- Joins two folding blades to a drone's lift motor.
- Datum: the rotor axis on the motor's flat top, which is 72 mm across.
- Motor: a shaft head 20 mm across and 2 mm high stands at the centre and is to centre this part. M4 threads at x ±15.5, y ±11.
- Blades: root eyes 36 mm across on vertical M8 bolts at x ±40. Each eye with its washers needs 16.6 mm of height, starting 10 mm above the datum. It turns on a steel bush, 14 mm across and 16.6 mm high, which the bolt clamps between this part and the plate above.
- A separate plate closes the blades from above and takes the bolts' heads.
- Blades must swing at least 90 degrees each way, then stop.
- At 2,977 rpm each blade pulls outward with 5.5 kN. The rotor lifts 440 N; torque reaches 31 N m.
- Outdoors, spray mist.
- 1,600 a year.

The blades' pull is the main load: 5.5 kN each way, in balance across the hub. Each blade pulls midway between hub and top plate, so the base takes about half. Its weakest section is at the 20.1 mm centring bore: 2,750 / (15.9 x 10) = 17 MPa. If the base took all of it, the direct stress would still be only 35 MPa. I choose 7075 for its strong M8 threads, which run through the full 10 mm.

Two posts, 9 mm thick and 36 wide, stand from x 11 to 20 on each side. They rise to 26.6 mm, which gives eye and washers their height. The four M4 screws pass through them and clamp the top plate on them. The M8 bolts clamp it on the bushes, which are as tall as the posts, so neither squeezes the blades.

The posts clear the round eyes by 2 mm, and their corners stop the blades' flanks at 96 degrees. All features face up or down, so the hub is milled from bar in two settings.

CAD program (CadQuery, mm):

```python
"""Rotor hub."""

import cadquery as cq

CLEAR = {3: 3.4, 4: 4.5, 5: 5.5, 6: 6.6}

SHAFT_HEAD = (20, 2)
BLADE_PIVOT, HUB_W, HUB_T, POST_IN, POST_OUT, HUB_HOLES = 40, 36, 10, 11, 20, (15.5, 11)
BLADE_ROOT = 15
FRICTION_T = 0.5
WAVE_GAP = 0.6
HUB_H = HUB_T + BLADE_ROOT + 2 * FRICTION_T + WAVE_GAP

result = (
    cq.Workplane("XY")
    .slot2D(2 * BLADE_PIVOT + HUB_W, HUB_W)
    .extrude(HUB_T)
    .faces(">Z")
    .workplane(origin=(0, 0, HUB_T))
    .rarray(POST_IN + POST_OUT, 1, 2, 1)
    .rect(POST_OUT - POST_IN, HUB_W)
    .extrude(HUB_H - HUB_T)
    .faces(">Z")
    .workplane(origin=(0, 0, HUB_H))
    .pushPoints([(0, 0)])
    .hole(SHAFT_HEAD[0] + 0.1)
    .rarray(2 * HUB_HOLES[0], 2 * HUB_HOLES[1], 2, 2)
    .hole(CLEAR[4])
    .pushPoints([(-BLADE_PIVOT, 0), (BLADE_PIVOT, 0)])
    .hole(8)
)
```
